A servo opens and closes a small gripper through this double crank. Datum: the servo's shaft as z, the gripper body's top face at z = 0 (mm).

- The servo's boss ends at z = -2. Its 24-tooth spline, 5.9 across, rises 3 from there. An M3 x 10 pan-head screw, head 5.6 across, holds the crank from above.
- The crank passes through a hole 9.4 across in the body's 2 mm top wall.
- Two links hang on it at a radius of 9.5, opposite each other. Their top faces lie at z = 5.3. Each has a 3 mm acetal pin pointing up, which is headed hot after assembly to 4 across and 0.7 thick.
- The links must turn freely, and the heads may not stand proud.
- Torque 0.35 N m at stall, up to 45 N on each pin.
- Indoors, greased pins; 1,000 a year.

The crank has to grip a fine spline and carry two turning pins, so I mould it in PA6. It is tough enough for small teeth and runs well against acetal.

A hub 8.8 mm across goes down through the body's wall with 0.3 mm round it. It stops 0.3 mm above the servo's boss, so it doesn't rub. The spline socket is moulded into its foot. Between the socket and the screw's seat lie 4.2 mm of solid nylon, which the screw clamps.

Above the links the hub widens to a disc 25 mm across and 2.5 mm thick. Its underside is at z = 5.4, which leaves 0.1 mm over the links. The pin holes are 3.2 mm. Each has a counterbore 1 mm deep and 4.3 mm across, so a 0.7 mm head turns freely below the surface.

The mould parts at the disc's underside. The core forms the hub and its socket.

The model, in CadQuery:

```python
"""Drive disc. In the gripper's frame, with the crank pins on the x axis. The socket is the servo's 24T spline."""

import math
import cadquery as cq

SPLINE_D, SPLINE_ROOT, SPLINE_H, SPLINE_LEAD = 5.9, 5.4, 3, 0.3
HORN_GAP = 0.3
M3_CLEAR, HEAD_POCKET = 3.2, 6.2
GRIP_WALL = 2
DRAFT = 0.6
INSIDE_R = 0.6
JAW_FACE = 2.6
DRIVE_D, DRIVE_T, DRIVE_HUB, DRIVE_SEAT, CRANK_R = 25, 2.5, 8.8, 5.2, 9.5
LINK_T = 2.5
LINK_PLAY = 0.2
PIN_HOLE = 3.2
STAKE_PLAY = 0.1
STAKE_POCKET = 4.3
STAKE_SINK = 1
LINK_Z = JAW_FACE + LINK_PLAY
DRIVE_Z = LINK_Z + LINK_T + STAKE_PLAY
LEAD_IN = 0.4  # chamfer of holes and hubs that take a part


def lean(height, angle=DRAFT):
    """How far a drafted face moves over its height."""
    return height * math.tan(math.radians(angle))


def mouth(diameter):
    """The lead-in of a hole that runs along +z from z = 0."""
    return cq.Solid.makeCone(diameter / 2 + LEAD_IN, diameter / 2 - LEAD_IN, 2 * LEAD_IN)


def spline_section(teeth):
    """The servo output spline: 25T on metal-geared servos, 24T on the others."""
    points = []
    for i in range(2 * teeth):
        r, a = (SPLINE_D, SPLINE_ROOT)[i % 2] / 2, math.radians(i * 180 / teeth)
        points.append((r * math.cos(a), r * math.sin(a)))
    return cq.Workplane("XY").polyline(points).close()


def spline_socket(teeth):
    """What a hub gives up for the spline, which comes in along +z from z = 0."""
    lead = cq.Solid.makeCone(SPLINE_ROOT / 2 + SPLINE_LEAD, SPLINE_ROOT / 2 - SPLINE_LEAD, 2 * SPLINE_LEAD)
    return spline_section(teeth).extrude(SPLINE_H - HORN_GAP).union(cq.Workplane(obj=lead))


foot = -GRIP_WALL + HORN_GAP
top = DRIVE_Z + DRIVE_T

disc = (
    cq.Workplane("XZ")
    .polyline([
        (0, foot),
        (DRIVE_HUB / 2 - lean(DRIVE_Z - foot), foot),
        (DRIVE_HUB / 2, DRIVE_Z),
        (DRIVE_D / 2, DRIVE_Z),
        (DRIVE_D / 2 - lean(DRIVE_T, 1), top),
        (0, top),
    ])
    .close()
    .revolve(360, (0, 0, 0), (0, 1, 0))
)
disc = disc.edges(">Z").fillet(0.5)
hub_box = cq.selectors.BoxSelector(
    (-DRIVE_HUB, -DRIVE_HUB, DRIVE_Z - 0.2), (DRIVE_HUB, DRIVE_HUB, DRIVE_Z + 0.2), boundingbox=True
)
disc = disc.edges(hub_box).fillet(INSIDE_R)
disc = disc.edges("<Z").chamfer(LEAD_IN)

disc = disc.cut(spline_socket(24).translate((0, 0, foot)))
head_pocket = cq.Solid.makeCone(
    HEAD_POCKET / 2, HEAD_POCKET / 2 + lean(top - DRIVE_SEAT, 1), top - DRIVE_SEAT, pnt=cq.Vector(0, 0, DRIVE_SEAT)
)
disc = disc.cut(cq.Workplane(obj=head_pocket))
disc = disc.faces(">Z").workplane(origin=(0, 0, 0)).hole(M3_CLEAR)
disc = (
    disc.faces(">Z").workplane(origin=(0, 0, 0))
    .pushPoints([(CRANK_R, 0), (-CRANK_R, 0)])
    .cboreHole(PIN_HOLE, STAKE_POCKET, STAKE_SINK)
)
for x in (CRANK_R, -CRANK_R):
    disc = disc.cut(cq.Workplane(obj=mouth(PIN_HOLE)).translate((x, 0, DRIVE_Z)))

result = disc
```
